A floor robot charges through two metal contacts in its belly, which slide onto sprung leaves in the docking station. Design that belly contact.

Datum: centre of its window, on the belly's outer face; y forward, z up.
- Window: 10.6 mm wide, 14.2 mm long.
- Screw boss inside the robot: at y 12, top at z 8, with a 2.3 mm pilot for a 2.9 mm screw, whose head is 5.5 mm wide.
- Dock leaf: 8 mm wide, pressing up with 2 N near y 0.5. The robot drives forward onto it, several times a day.
- 24 V, 0.9 A; a lead is soldered on inside.
- The floor is 10 mm below the belly. Carpet and sills brush past, so nothing may snag.
- Damp from mopping.
- Two in each robot: 120,000 a year.

A strip of metal can be contact, bracket and solder tag at once, so the pad is stamped and bent from 0.5 mm brass, 10 mm wide. Brass conducts, bends and solders well; nickel plating resists damp and wear.

The contact face stands 0.5 mm below the belly, where the leaf reaches it before it touches plastic. Both ends turn up into the window with a 1 mm inner radius. The leaf and carpet therefore meet a rounded edge when the robot drives forward or back. When it turns, carpet brushes the strip's long sides. Left as cut, these would be square edges, 0.5 mm proud of the belly, which can snag. Both long edges of the strip's outer face are therefore coined to a 0.3 mm radius from end to end, with the burr side facing into the robot; that leaves 9.4 mm of flat for the 8 mm leaf.

The front leg rises to the boss and turns forward into a tab with a 3.2 mm screw hole. The tab runs 5 mm past the hole's centre, which leaves room for the solder joint. The rear leg ends free inside the robot.

The 2 N act 8.8 mm behind the screw head's edge. That bends the strip with 17.5 N mm, or 17.5/0.41 = 43 MPa, so it stays elastic.

CAD program (build123d, mm):

```python
"""Charging pad. The brief's datum, the window's centre on the belly's outer face, lies at x 0, y 125.5, z 10 here."""

import math
from build123d import *

DRAFT = 1
CLEAR = 3.2
SIDES = (1, -1)  # right, left


def polar(r, angle, about=(0, 0)):
    return about[0] + r * math.cos(math.radians(angle)), about[1] + r * math.sin(math.radians(angle))


PAD_X, PAD_Y, PAD_W, PAD_T, PAD_Z, PAD_SEAT = 30, (119, 132), 10, 0.5, 9.5, 18
SIDE = Plane.YZ  # sketches of (y, z), heights along x


def disc(d, at=(0, 0)):
    with BuildSketch() as sketch:
        with Locations(tuple(at)):
            Circle(d / 2)
    return sketch.face()


def discs(d, places):
    return [disc(d, at) for at in places]


def poly(points, r=0):
    """A polygon; r rounds all its corners, or each by its own radius."""
    points = [tuple(p) for p in points]
    radii = r if isinstance(r, (list, tuple)) else [r] * len(points)
    turning = sum(a[0] * b[1] - a[1] * b[0] for a, b in zip(points, points[1:] + points[:1]))
    with BuildSketch() as sketch:
        Polygon(*(points if turning > 0 else points[::-1]), align=None)
        for corner, radius in zip(points, radii):
            if radius:
                fillet(sketch.vertices().sort_by_distance((*corner, 0))[0], radius)
    return sketch.face()


def lane(path, width, r=0):
    """A strip of even width along a path, its bends rounded to r at the middle."""
    ways = [math.atan2(b[1] - a[1], b[0] - a[0]) for a, b in zip(path, path[1:])]
    left, right, turns = [], [], []
    for point, come, go in zip(path, ways[:1] + ways, ways + ways[-1:]):
        turn = math.remainder(go - come, math.tau)
        reach, across = width / 2 / math.cos(turn / 2), math.degrees(come + turn / 2) + 90
        left.append(polar(reach, across, point))
        right.append(polar(-reach, across, point))
        turns.append(math.copysign(1, turn) if r and abs(turn) > 1e-6 else 0)
    radii = [t and r + t * width / 2 for t in turns] + [t and r - t * width / 2 for t in turns[::-1]]
    return poly(right + left[::-1], radii)


def prism(outline, root, tip, draft=DRAFT, on=Plane.XY):
    """The outline at height root, drawn to height tip and narrowing by the draft."""
    solid = Solid.extrude(outline.face().moved(Location((0, 0, root))), (0, 0, tip - root))
    if draft:
        flanks = [face for face in solid.faces() if abs(face.normal_at().Z) < 0.5]
        solid = solid.draft(flanks, Plane((0, 0, root), z_dir=(0, 0, tip - root)), draft)
    return solid.moved(on.location)


def pad(outlines, root, tip, draft=DRAFT, on=Plane.XY, mode=Mode.ADD):
    outlines = outlines if isinstance(outlines, list) else [outlines]
    add([prism(outline, root, tip, draft, on) for outline in outlines], mode=mode)


def pocket(outlines, mouth, bottom, draft=DRAFT, on=Plane.XY):
    pad(outlines, mouth, bottom, draft, on, Mode.SUBTRACT)


def hole(d, places, start, end, on=Plane.XY):
    pocket(discs(d, places), start, end, 0, on)


PAD_SCREWS = [(side * PAD_X, PAD_Y[1] + 5.5) for side in SIDES]
PAD_PATH = [(PAD_Y[1] + 10.5, PAD_SEAT + PAD_T / 2), (PAD_Y[1], PAD_SEAT + PAD_T / 2), (PAD_Y[1], PAD_Z + PAD_T / 2), (PAD_Y[0], PAD_Z + PAD_T / 2), (PAD_Y[0], PAD_SEAT - 2)]
PAD_BEND = 2 * PAD_T
PAD_EDGE = 0.3  # coined along both sides of the outer face, which carpet brushes when the robot turns

with BuildPart() as strip:
    pad(lane(PAD_PATH, PAD_T, PAD_BEND + PAD_T / 2), -PAD_W / 2, PAD_W / 2, 0, SIDE)
    fillet(strip.faces().sort_by(Axis.Z)[0].edges().filter_by(Axis.Y), PAD_EDGE)  # runs on round the bends to both ends
    hole(CLEAR, [(0, PAD_SCREWS[0][1])], PAD_SEAT - 1, PAD_SEAT + 2)

result = strip.part
```
